We need the front cover of a thruster's dry hull, over its motor electronics. Sea pressure is 8.6 MPa. Measure from the open end, forward positive, in mm.

The motor housing enters with a spigot 110.94 × 14 that carries an O-ring; its rim is 123 across. Three 2 mm dowels stand 4 proud of the joint at radius 58.1, at 0°, 120° and 240°. A clamp's lip, bore 121.4 and 2.8 wide, hooks on from 1.95 past the joint. Inside, a heat sink 110.6 across lies at 21 to 40, boards 104 across at 52 to 117, and coiled leads reach 136 within radius 45.

On the axis at the far end sits a connector with a 1/2-20 UNF stem 12.7 long; it seals on a flat at least 25 across. An M4 × 8 screw beside it, inside, holds the earth terminals on a serrated washer. Total length at most 180. Quantity: 150 a year.

A round pressure shell with one open end suits turning from 6061-T6 bar, then anodising. The earth screw's thread and an 8 mm seat round it are masked, since the anodic film insulates.

The bore is 111 for the first 41 mm, so that spigot and heat sink pass, then 106 round the boards. That leaves walls of 6 and 8.5 mm. The thinner one sees 2 × 8.6 × 61.5² / (61.5² − 55.5²) = 93 MPa, against a yield of at least 240.

The closed end is a 20° cone about 14 mm thick along the axis. A flat plate that thick, without a hole and simply supported at its rim, would see roughly 150 MPa, and the cone less. The middle is 15.5 thick, which takes the connector's whole stem, and its outer flat is 32 across. The M4 earth hole is drilled 10.5 deep and leaves 5 mm of metal.

The connector's hole doubles the stress at its edge. In its middle, a flat plate 15.5 thick would see 126 MPa with a simply supported rim and 50 with a built-in one. The 8.5 wall is about as stiff against tilting as the plate, so the stress lies midway, at 88, and the hole's edge sees 2 × 88 = 176 MPa. That is under the yield of 240, and the cone sees less.

The mouth has a 20° lead-in that spares the O-ring. Three 2.1 mm holes, 4.5 deep, receive the dowels. The clamp groove is 3.1 wide and 0.9 deep, starting 1.85 from the joint.

The model, in CadQuery:

```python
"""Driver can."""

import math
import cadquery as cq

CAN_D = 123
CAN_L = 161
CAN_CONE, CAN_FLAT_D, CAN_EDGE_R = 20, 32, 8
CAN_BORE, CAN_BORE_L, CAN_ROOM_D, CAN_DEPTH, CAN_FLOOR_D = 111, 41, 106, 145.5, 40
CONNECTOR_THREAD = 12.7
CAN_EARTH = (4, -11)
EARTH_TAP = (4, 8.5, 10.5)
CAN_DOWELS, CAN_DOWEL_D = (58.1, 3, 0), 2  # take the reaction torque where the vehicle holds the can
LEAD_ANGLE = 20  # lead-in for O-rings
CLAMP_W = 9.5
LIP_W, LIP_H, LIP_PLAY = 2.8, 0.8, 0.1  # the clamps' lips
COARSE = {3: 0.5, 4: 0.7, 5: 0.8, 6: 1, 10: 1.5}


def tan(degrees):
    return math.tan(math.radians(degrees))


LEAD = 2 * tan(LEAD_ANGLE)
LIP_GROOVE_W, LIP_GROOVE_D = LIP_W + 3 * LIP_PLAY, 2 * (LIP_H + LIP_PLAY)
LIP_GAP = CLAMP_W / 2 - LIP_W - LIP_PLAY  # from a joint to the flank that the lip bears on
SHOULDER_Z = CAN_L - (CAN_D - CAN_FLAT_D) / 2 * tan(CAN_CONE)
ROOM_Z = CAN_DEPTH - (CAN_ROOM_D - CAN_FLOOR_D) / 2 * tan(CAN_CONE)
JOINT_DOWEL_IN = 4

# The closed half section as (radius, z)
CAN = [
    (CAN_D / 2 - 0.3, 0),
    (CAN_D / 2, 0.3),
    (CAN_D / 2, LIP_GAP),
    ((CAN_D - LIP_GROOVE_D) / 2, LIP_GAP),
    ((CAN_D - LIP_GROOVE_D) / 2, LIP_GAP + LIP_GROOVE_W),
    (CAN_D / 2, LIP_GAP + LIP_GROOVE_W),
    (CAN_D / 2, SHOULDER_Z),
    (CAN_FLAT_D / 2, CAN_L),
    (CONNECTOR_THREAD / 2, CAN_L),
    (CONNECTOR_THREAD / 2, CAN_DEPTH),
    (CAN_FLOOR_D / 2, CAN_DEPTH),
    (CAN_ROOM_D / 2, ROOM_Z),
    (CAN_ROOM_D / 2, CAN_BORE_L + (CAN_BORE - CAN_ROOM_D) / 2),
    (CAN_BORE / 2, CAN_BORE_L),
    (CAN_BORE / 2, 2),
    (CAN_BORE / 2 + LEAD, 0),
]

can = (
    cq.Workplane("XZ")
    .polyline(CAN)
    .close()
    .revolve(360, (0, 0, 0), (0, 1, 0))
    .edges(cq.selectors.NearestToPointSelector((0, 0, SHOULDER_Z)))
    .fillet(CAN_EDGE_R)
    .edges(cq.selectors.NearestToPointSelector((0, 0, ROOM_Z)))
    .fillet(3)
)

# Earth screw, tapped into the can's floor from inside
thread, thread_length, drill_depth = EARTH_TAP
earth = cq.Workplane("XY", origin=(*CAN_EARTH, CAN_DEPTH))
can = can.cut(earth.circle(thread / 2).extrude(thread_length))
can = can.cut(earth.circle((thread - COARSE[thread]) / 2).extrude(drill_depth))

# Dowel holes in the open end
dowel_r, dowel_count, dowel_start = CAN_DOWELS
dowels = (
    cq.Workplane("XY")
    .polarArray(dowel_r, dowel_start, 360, dowel_count)
    .circle((CAN_DOWEL_D + 0.1) / 2)
    .extrude(JOINT_DOWEL_IN + 0.5)
)

result = can.cut(dowels)
```
